- Hangs a small spray motor under a drone's rotor and keeps its spray from drifting up.
- Datum: the lower end of the stem, z up.
- Stem: tube 20 mm outside, 16 mm inside, threaded M20 x 1. A hose and a cable come down inside it.
- Motor: 34.6 mm across, top face at z -3, two M2.5 threads 30 mm apart in that face.
- Disc: 66 mm across; liquid leaves its level rim at z -62.6. Nothing may touch the disc, whose vanes reach up to z -61.
- Torque up to 0.07 N m, at about 12,000 rpm.
- Crop chemicals, and knocks from stubble.
- 12,000 needed per year.

Chemicals, knocks and the yearly number all point to a moulding, and glass-filled nylon is stiff enough to hold a fast motor on a thin stem.

One shell does three jobs. At the top a 13 mm deep boss takes the stem's thread. Below it a 3 mm floor carries the motor, with two 2.8 mm screw holes and a 16 mm passage for hose and cable. Then a bell with a 2 mm wall encloses the motor, 35 mm inside at the top. Six ribs brace the boss against the floor, where a knock on the head would break it.

At its lower end the bell flares into a guard 80 mm across. That is 7 mm beyond the disc all round, and its edge ends at z -55, 7.6 mm above the spray's rim. The liquid leaves freely sideways while the guard shields it from above. The walls taper, so the shell leaves its mould straight. The fine thread is cut on a lathe afterwards, which avoids an unscrewing core.

CAD program (build123d, mm):

```python
"""Atomiser housing. z = 0 where the stem's end seats."""

from math import radians, tan
from build123d import *

STEM_D = 20
STEM_BORE = 16
STEM_THREAD = 13
STEM_END = -162
HEAD_D = 39
HEAD_PITCH = 30
GUARD_D = 80
SPINNER_Z = -165
DOWN = (0, 0, -1)


def slope(angle):
    return tan(radians(angle))


def outline(points, plane=Plane.XY, corner=0):
    face = Face(Wire.make_polygon(points))
    face = face if face.normal_at().Z > 0 else Face(Wire.make_polygon(points[::-1]))
    return plane * (face.fillet_2d(corner, face.vertices()) if corner else face)


def slab(length, width, corner, at=(0, 0, 0), plane=Plane.XY):
    with BuildSketch(mode=Mode.PRIVATE) as sketch:
        RectangleRounded(length, width, corner)
    return plane * (Pos(*at) * sketch.face())


def revolved(points, plane=Plane.XY):
    """A (radius, height) outline revolved about the plane's normal."""
    return plane * Solid.revolve(outline(points, Plane.XZ), 360, Axis.Z)


def turned(points, plane=Plane.XY, mode=Mode.ADD):
    revolve(plane * outline(points, Plane.XZ), Axis(plane.origin, plane.z_dir), mode=mode)


def posts(tips, direction, d, length, draft=1.0, mode=Mode.ADD):
    """Bosses or core pins that are d across at their tips and widen toward their roots."""
    add([revolved([(0, 0), (d / 2, 0), (d / 2 + length * slope(draft), length), (0, length)], Plane(at, z_dir=direction)) for at in tips], mode=mode)


def post(tip, *sizes):
    posts([tip], *sizes)


r, guard, seat = HEAD_D / 2, GUARD_D / 2, SPINNER_Z - STEM_END
with BuildPart() as housing:
    turned([(STEM_BORE / 2, 0), (STEM_D / 2, 0), (STEM_D / 2, STEM_THREAD), (12.2, STEM_THREAD), (12.5, 0), (r - 1, 0), (r, -1), (r + 0.5, -36), (r + 3, -41), (guard - 6, -45),
            (guard - 0.5, -49), (guard, -55), (guard - 2, -55), (guard - 2.4, -50), (guard - 6.8, -47), (r + 1.6, -42.8), (r - 1.5, -36.5), (r - 2, seat), (STEM_BORE / 2 + 0.1, seat)])
    for angle in range(30, 360, 60):
        plane = Plane.XY.rotated((0, 0, angle))
        loft([slab(7.5, 2, 0.4, (14.5, 0, 0), plane), slab(1.8, 1.5, 0.4, (11.8, 0, STEM_THREAD - 1), plane)], ruled=True)
    for x in (HEAD_PITCH / 2, -HEAD_PITCH / 2):
        post((x, 0, 0), DOWN, 2.8, -seat, 1, Mode.SUBTRACT)

result = housing.part
```
